- Swinging gate that keeps thirteen frames in a rack, or parks outside its right wall.
- Datum, mm: pivot axis; x outward, y rearward, z from the base.
- Pivots: 2.6 holes on the axis. The upper opens at z 142, with a shoulder at z 136.2. The lower opens downward, with its roof at z 11.8; its mouth is a 60° funnel, 8.5 wide at z 3 and down to 2.6 at z 8.1, which clears the bend.
- Notches 2.7 wide, roof z 4.6 (z 6 within 5 of the axis, over the bend), hold it open or shut. Pressing down 2 frees it; the wall's underside is at z 3.
- Parking groove: y 20 to 25, floor x 4.15. At its foot a round-topped relief, y 16 to 25, up to z 10, floor x 2.65, takes the lower outer bend.
- Frames: radius 114, centre x -104.85, y 92, from z 12.6 to 127.8.
- Stay within z 0 to 152, pressed or released.
- Loads: 30 N from the frames towards the axis; a 0.8 to 2 N spring lifts the upper tip.
- Fitted without tools. Washed; 80 °C oven. 1,500 a year.

The gate must snap into two holes that open away from each other and survive a full load of frames, which calls for spring material. I bend one length of 2.5 mm 301 stainless into a C with its tips turned towards each other.

The frame's edge is 25.5 mm from the axis at its nearest. Arms of 23.5 mm, plus half the wire, leave about 0.7 mm of gap and also reach the parking groove. The upright crosses all thirteen levels.

The lower arm's centre is at z 3.35, so its top meets the notch roof. Pressed, it stays 0.1 above the base. The upper tip ends at z 138.2: 3.8 engaged, and 2 above the shoulder.

Bends have a 5 mm centreline radius, twice the wire's diameter. Tip edges are chamfered 0.2 to enter the holes. The 30 N load, spread along the upright, gives about 360 MPa. How far the tips spread must be tested.

The model, in CadQuery:

```python
"""Gate wire."""

import cadquery as cq

WIRE_D = 2.5
UPPER_ARM_Z = 148.5
ARM = 23.5
WIRE_R = 2 * WIRE_D  # the least for spring wire, so the upper tip's corner is round too
UPPER_TIP_Z = 138.2
LOWER_TIP_Z = 11.3
TIP_CHAMFER = 0.2
LOCK_DEPTH = 1.6
NOSE_LIFT = 3
LOWER_ARM_Z = NOSE_LIFT + LOCK_DEPTH - WIRE_D / 2

path = (
    cq.Workplane("XZ")
    .moveTo(0, UPPER_TIP_Z)
    .lineTo(0, UPPER_ARM_Z - WIRE_R)
    .tangentArcPoint((WIRE_R, UPPER_ARM_Z), relative=False)
    .lineTo(ARM - WIRE_R, UPPER_ARM_Z)
    .tangentArcPoint((ARM, UPPER_ARM_Z - WIRE_R), relative=False)
    .lineTo(ARM, LOWER_ARM_Z + WIRE_R)
    .tangentArcPoint((ARM - WIRE_R, LOWER_ARM_Z), relative=False)
    .lineTo(WIRE_R, LOWER_ARM_Z)
    .tangentArcPoint((0, LOWER_ARM_Z + WIRE_R), relative=False)
    .lineTo(0, LOWER_TIP_Z)
    .wire()
)

result = (
    cq.Workplane("XY", origin=(0, 0, UPPER_TIP_Z))
    .circle(WIRE_D / 2)
    .sweep(path)
    .faces("%PLANE")
    .edges()
    .chamfer(TIP_CHAMFER)
)
```
